A jointed wheelchair arm takes its 24 V supply through a small slip ring in its lowest joint. This part stops the ring's inner half from turning with the arm, and carries a lead connector of 12 × 5.4 × 3.6 mm on its underside, above a 23 mm well.

Heights count from the shoulder that ends the fixed base's 26 mm bore, up positive. A fixed flange closes the bore at −3.7 mm. The turning shaft ends at −1.9 and has an 8.6 mm bore; its 21 mm nut turns with it, with its lower face at −1.5. Inside the shaft hangs the ring's stub, 5 mm across, with two flats 2.6 mm apart from +1.1 to +3.9. Two 1 mm wires leave the stub downwards with their plug already fitted. The only load is the ring's friction. It is out of sight, and 200 are needed a year.

The load is tiny and the shape is a thin cup with a post, so sintered PA12 does it without tooling, left unpainted.

The cup is 25.7 mm across, which leaves 0.15 mm a side for adhesive in the 26 mm bore. Its rim stops on the shoulder. The floor is 1.2 mm thick and lies 0.2 mm over the flange and 0.4 mm under the shaft's end. The rim is also 1.2 mm thick and clears the turning nut by more than 1 mm.

A 7.6 mm post rises into the shaft's bore with 0.5 mm of room all round. Its 2.75 mm slot holds the stub's flats over 2.5 mm of height. The slot runs out through floor and rim on one side, so the wires are laid in sideways and their plug need not pass through. On the other side 1 mm of the post stays closed.

The part in build123d (millimetres):

```python
"""Base fork. z = 0 lies 22.5 mm under the shoulder on which its rim stops, and z counts up. The lead connector hangs under its floor."""

from build123d import *

CENTRE = [(0, 0)]
LINK_HIGH = 27
LINK_GAP = 2
STOREY = LINK_HIGH + LINK_GAP
BOSS_HIGH = 34
STUB_HIGH = 12
BASE_DROP = 3  # the base carries most, so its lower bearing lies so much lower
NUT_ROOM_TOP = 6.5
SHAFT_END = 4.6 - STOREY
RING_STUB = (5, 3, 2.6)
FORK_D, FORK_SLOT, FORK_REACH = 7.6, 2.75, 5.5  # a fork on the lower member reaches up the shaft and holds that stub
SPIGOT_FLANGE = 5
SPIGOT_PILOT = 26
PILOT_HIGH = 1.8
FORK_PLATE = 1.2  # plate and rim of the base's fork
BOSS_FOOT = LINK_HIGH - BOSS_HIGH + SPIGOT_FLANGE


def posts(spots, d, low, high, on=Plane.XY, mode=Mode.ADD):
    """Round bars at spots of a plane, in the piece that is being built."""
    with Locations(*[on.location * Pos(x, y, (low + high) / 2) for x, y in spots]):
        Cylinder(d / 2, abs(high - low), mode=mode)


def bores(spots, d, low, high, on=Plane.XY):
    posts(spots, d, low, high, on, Mode.SUBTRACT)


def block(x0, x1, y0, y1, z0, z1, mode=Mode.ADD):
    with Locations(((x0 + x1) / 2, (y0 + y1) / 2, (z0 + z1) / 2)):
        Box(abs(x1 - x0), abs(y1 - y0), abs(z1 - z0), mode=mode)


def fork(x, low, high):
    """It keeps the slip ring's inner half from turning; the wires leave through its slot."""
    posts([(x, 0)], FORK_D, low, high)
    block(x - SPIGOT_PILOT, x + RING_STUB[0] / 2 + 0.3, -FORK_SLOT / 2, FORK_SLOT / 2, low, high, Mode.SUBTRACT)


BASE_ROOM_TOP = NUT_ROOM_TOP - BASE_DROP
FLANGE_TOP = STUB_HIGH + SPIGOT_FLANGE  # these heights count from z = 0
SPIGOT_TOP, BOSS_OVER_STUB = FLANGE_TOP + PILOT_HIGH, FLANGE_TOP - BOSS_FOOT
FORK_FLOOR, BASE_SHAFT_END = SPIGOT_TOP + 0.2, SHAFT_END + STOREY - BASE_DROP + BOSS_OVER_STUB

wide, top = SPIGOT_PILOT - 0.3, BASE_ROOM_TOP + BOSS_OVER_STUB
with BuildPart() as piece:
    posts(CENTRE, wide, FORK_FLOOR, top)
    bores(CENTRE, wide - 2 * FORK_PLATE, FORK_FLOOR + FORK_PLATE, top)
    fork(0, FORK_FLOOR, BASE_SHAFT_END + FORK_REACH)

result = piece.part
```
